- Hidden under the front of a cabinet's plastic deck, this part joins the tops of the two side panels and holds the upper pivot pins of two short doors.
- Datum: middle plane, cabinet front, top of the side panels.
- Side panels: 1.5 mm top flanges, from 325 to 355 mm either side of the middle, beginning 27 mm behind the front.
- Pivot axes: 346 mm either side, 10 mm behind the front. The 5 mm pins, 24 mm long, must reach 14 mm below the datum.
- Room: the deck's skirt is 352 mm from the middle and 3 mm from the front inside, leaning in 2°, and its upright corners are rounded to 4.5 mm inside; its ceiling is 18 mm up. A partition rises 44 mm behind the front.
- Load: each 2 kg door pulls its pin sideways with about 10 N.
- 400 a year. Some solvent vapour.

The pivots lie 17 mm ahead of the side panels' top flanges, so the pins have nothing under them to sit in. A flat bar laid across both panels reaches forward to them and ties the panels together at the same time.

The bar is 10 mm thick. A 5 mm pin pressed through it is held over twice its own diameter, which keeps it square, and the other 14 mm reaches down into the door. The 35 mm width runs from 5 to 40 mm behind the front: far enough forward to surround the pins, far enough back for a screw into each flange at 34 mm, and short of the partition. At 700 mm long it stays 1.6 mm inside the deck's skirt at each end, but its square front corners, as drawn, come within 0.5 mm of the skirt's rounded ones. Bar and deck can each shift 0.4 mm on their 4.2 mm screws in 5 mm holes, enough to make them touch. Both front corners must be cut off by 2 mm before the bar is made, which leaves 1.5 mm there. With a screw head on top it is 13.5 mm high, below the deck's ceiling.

Apart from those corners, sawn 6061 flat bar needs only drilling and, for the pressed pins, reaming to 4.97 mm. It weighs 0.66 kg, and since it is out of sight and does not rust, it stays bare.

The part in CadQuery (millimetres):

```python
"""Head rail. Ties the sides together under the deck and carries the upper pivots.

Z counts from the floor; the top of the side panels is at z = 1090.
"""

import cadquery as cq

SIDES = (-1, 1)

TOP = 1090
CLEAR = 5
TIGHT = 0.03                                    # dowel pins are pressed into holes so much smaller
LINE = 336                                      # screw line in the side panels' top flanges
HEAD_RAIL, HEAD_RAIL_Y = (700, 35, 10), 5
PIVOT_X = 346
PIVOT_Y = 10
PIN = 5
HEAD_SCREWS = [(LINE * s, 34) for s in SIDES]
PIVOTS = [(PIVOT_X * s, PIVOT_Y) for s in SIDES]

length, width, height = HEAD_RAIL
result = (
    cq.Workplane("XY", origin=(0, HEAD_RAIL_Y, TOP))
    .box(length, width, height, centered=(True, False, False))
    .faces(">Z").workplane(origin=(0, 0, 0))
    .pushPoints(PIVOTS).hole(PIN - TIGHT)
    .faces(">Z").workplane(origin=(0, 0, 0))
    .pushPoints(HEAD_SCREWS).hole(CLEAR)
)
```
